- The driven link of a robot finger: a rope pulls it down and a spring lifts it.
- Datum: the knuckle pin; y back, z up, finger at rest.
- Second pin 54 mm ahead, 3° below level. Both are 3.00 mm barrels in forks 9.5 mm wide inside. At z −5 the knuckle's cheeks reach forward to y −6.3.
- The 0.6 mm rope comes level from behind at z −8 and ends in a 3 x 8 mm barrel nipple. It should keep the same leverage throughout and be changeable without taking out pins.
- The spring's hook, 2.8 mm inside, pulls back with 2 N at y 1, z 11.2.
- The knuckle's upright face at y 7, flat over 6.5 mm between two corner reliefs, must stop the link at rest and after 20° down.
- Room: another link's round end, radius 3.5, about a pin at z −13.5.
- Worst load: 0.6 Nm upward against the rest stop.
- Indoors; four a year.

Constant leverage calls for an arc about the pin. The rope lies at 8 mm radius in a groove 1 mm wide. The rim stands at 9.2 mm, which leaves 0.8 mm to the link below. The nipple sits in a cross hole with a slot to one side, so the rope hooks in sideways. It lies 5 mm beyond the point where the rope leaves the arc. That is 0.47 mm clear of the knuckle's cheek at rest, so the rope can be changed with the knuckle pin in place. At 4 mm the cheek would cover the nipple by 0.35 mm, and the pin would have to come out.

The heel does the stopping. One flat meets the knuckle's face above the pin at rest; a second, turned by 20°, meets it below the pin at full stroke. Between them the heel stands back 1 mm. 0.6 Nm on the upper flat, 4 mm above the pin, is 150 N on 13 mm² (2 mm high, 6.5 mm wide between the face's reliefs), or 12 MPa, which resin bears.

A ridge on the back rises to the spring's eye and thins from 9 to 1.4 mm, so that the hook goes round it.

So many features in one small piece suit resin printing. The pin holes are reamed to 3.06 mm afterwards.

The part in CadQuery (millimetres):

```python
"""Long upper link."""

import math
import cadquery as cq

FINGER_W = 16
LINK_W = 9
PIN_BORE, PIN_LEAD = {FINGER_W: 3.02, LINK_W: 3.06}, 0.3  # as reamers of 3.03 and 3.07 leave resin: the barrel stands in the fork, and the link runs on it with PTFE grease
KNUCKLE_FACE = 7
SPRING_EYE, EYE_HOLE, EYE_RIM, RIDGE_W = (1, 11.2), 1.6, 1.2, 1.4  # the hook goes round 1.2 x 1.4 at the ridge's end
REST_STOP, STROKE_STOP, HEEL_RELIEF = (3, 5), (-2.5, -4), 1  # where the heel meets the knuckle's face; between the two it stands back
FINGER_STROKE = 20
SPRING_D = 3.5
WIRE_D = 0.6
QUADRANT_R, QUADRANT_RIM, WIRE_GROOVE, WIRE_WRAP, WIRE_TAIL = 8, 1.2, 1, 30, 5  # the rope winds off a grooved arc about the pin, so its lever stays the same; its tail takes the nipple clear of the knuckle's cheek
WIRE_Z, WIRE_STOP = -QUADRANT_R, (3, 8)  # a barrel nipple, hooked into the upper link from the side
PHALANX = {"Long": (54, 3), "Middle": (48, 8), "Short": (40, 13)}  # length, droop at rest


def polar(r, angle):
    return r * math.cos(math.radians(angle)), r * math.sin(math.radians(angle))


def turn(point, angle):
    c, s = polar(1, angle)
    return point[0] * c - point[1] * s, point[0] * s + point[1] * c


def middle_joint(phalanx):
    length, droop = PHALANX[phalanx]
    return polar(length, 180 + droop)


NIPPLE_AT = turn((-WIRE_TAIL, WIRE_Z), -WIRE_WRAP)
LINK_HIGH, LINK_CROWN = 4, (-3, 6.5)  # the upper link's half height at the middle joint, and its back over the knuckle pin


def link_ridge(phalanx):
    """The gable on an upper link's back, which rises to the spring's eye."""
    (y, z), eye = middle_joint(phalanx), (SPRING_EYE[0] - EYE_HOLE / 2, SPRING_EYE[1])
    start, r = cq.Vector(0, y, z + LINK_HIGH), EYE_HOLE / 2 + EYE_RIM
    back = cq.Vector(0, *LINK_CROWN) - start
    gable = [(LINK_W / 2, -6), (LINK_W / 2, 0), (RIDGE_W / 2, 6), (RIDGE_W / 2, 9)]
    roof = (
        cq.Workplane(cq.Plane(origin=start, xDir=(1, 0, 0), normal=back * -1))
        .polyline(gable + [(-x, h) for x, h in gable[::-1]])
        .close()
        .extrude(75, both=True)
    )
    flank = (
        cq.Workplane("YZ")
        .workplane(offset=RIDGE_W / 2)
        .center(*eye)
        .circle(SPRING_D)
        .extrude((LINK_W - RIDGE_W) / 2)
    )
    return (
        cq.Workplane("YZ")
        .polyline([
            (y + 2, z + LINK_HIGH - 0.5),
            (eye[0], 2),
            (REST_STOP[1], REST_STOP[0]),
            (eye[0] + r, eye[1]),
            (eye[0], eye[1] + r),
        ])
        .close()
        .extrude(LINK_W / 2, both=True)
        .union(cq.Workplane("YZ").center(*eye).circle(r).extrude(LINK_W / 2, both=True))
        .intersect(roof)
        .cut(flank)
        .cut(flank.mirror("YZ"))
        .cut(cq.Workplane("YZ").center(*eye).circle(EYE_HOLE / 2).extrude(LINK_W / 2, both=True))
    )


phalanx = "Long"

end, rim = middle_joint(phalanx), QUADRANT_R + QUADRANT_RIM
stops = [
    *[(KNUCKLE_FACE, z) for z in REST_STOP[::-1]],
    (KNUCKLE_FACE - HEEL_RELIEF, -1),
    *[turn((KNUCKLE_FACE, z), -FINGER_STROKE) for z in STROKE_STOP],
]
chin = (NIPPLE_AT[0] - 2.5, NIPPLE_AT[1] - 3)
link = (
    cq.Workplane("YZ")
    .moveTo(*polar(rim, 290))
    .threePointArc((0, -rim), polar(rim, 250))
    .polyline(
        [chin, (-16, -5.5), (end[0], end[1] - LINK_HIGH), (end[0], end[1] + LINK_HIGH), LINK_CROWN, *stops],
        includeCurrent=True,
    )
    .close()
    .extrude(LINK_W / 2, both=True)
    .union(cq.Workplane("YZ").center(*end).circle(LINK_HIGH + 0.2).extrude(LINK_W / 2, both=True))
    .union(link_ridge(phalanx))
)

# the rope's groove
root = QUADRANT_R - WIRE_D / 2
groove = (
    cq.Workplane("YZ")
    .polyline([
        (0, 0),
        turn((0, -root), -WIRE_WRAP),
        turn((-WIRE_TAIL, -root), -WIRE_WRAP),
        (NIPPLE_AT[0] - WIRE_GROOVE / 2, NIPPLE_AT[1]),
        (NIPPLE_AT[0] - WIRE_GROOVE / 2, -12),
        (12, -12),
    ])
    .close()
    .extrude(WIRE_GROOVE / 2, both=True)
    .cut(cq.Workplane("YZ").circle(root).extrude(WIRE_GROOVE, both=True))
)
slot = (
    cq.Workplane("XY")
    .box(LINK_W, WIRE_GROOVE, NIPPLE_AT[1] + 12, centered=(False, True, False))
    .translate((0, NIPPLE_AT[0], -12))
)
link = link.cut(groove).cut(slot)

# The pins' holes, with a lead-in at both ends
pin_r = PIN_BORE[LINK_W] / 2
link = (
    link.cut(cq.Workplane("YZ").pushPoints([(0, 0), end]).circle(pin_r).extrude(LINK_W, both=True))
    .edges("%CIRCLE")
    .filter(lambda e: abs(e.radius() - pin_r) < 1e-4)
    .chamfer(PIN_LEAD)
)

nipple = cq.Workplane("YZ").center(*NIPPLE_AT).circle((WIRE_STOP[0] + 0.1) / 2).extrude(LINK_W, both=True)
result = link.cut(nipple)
```
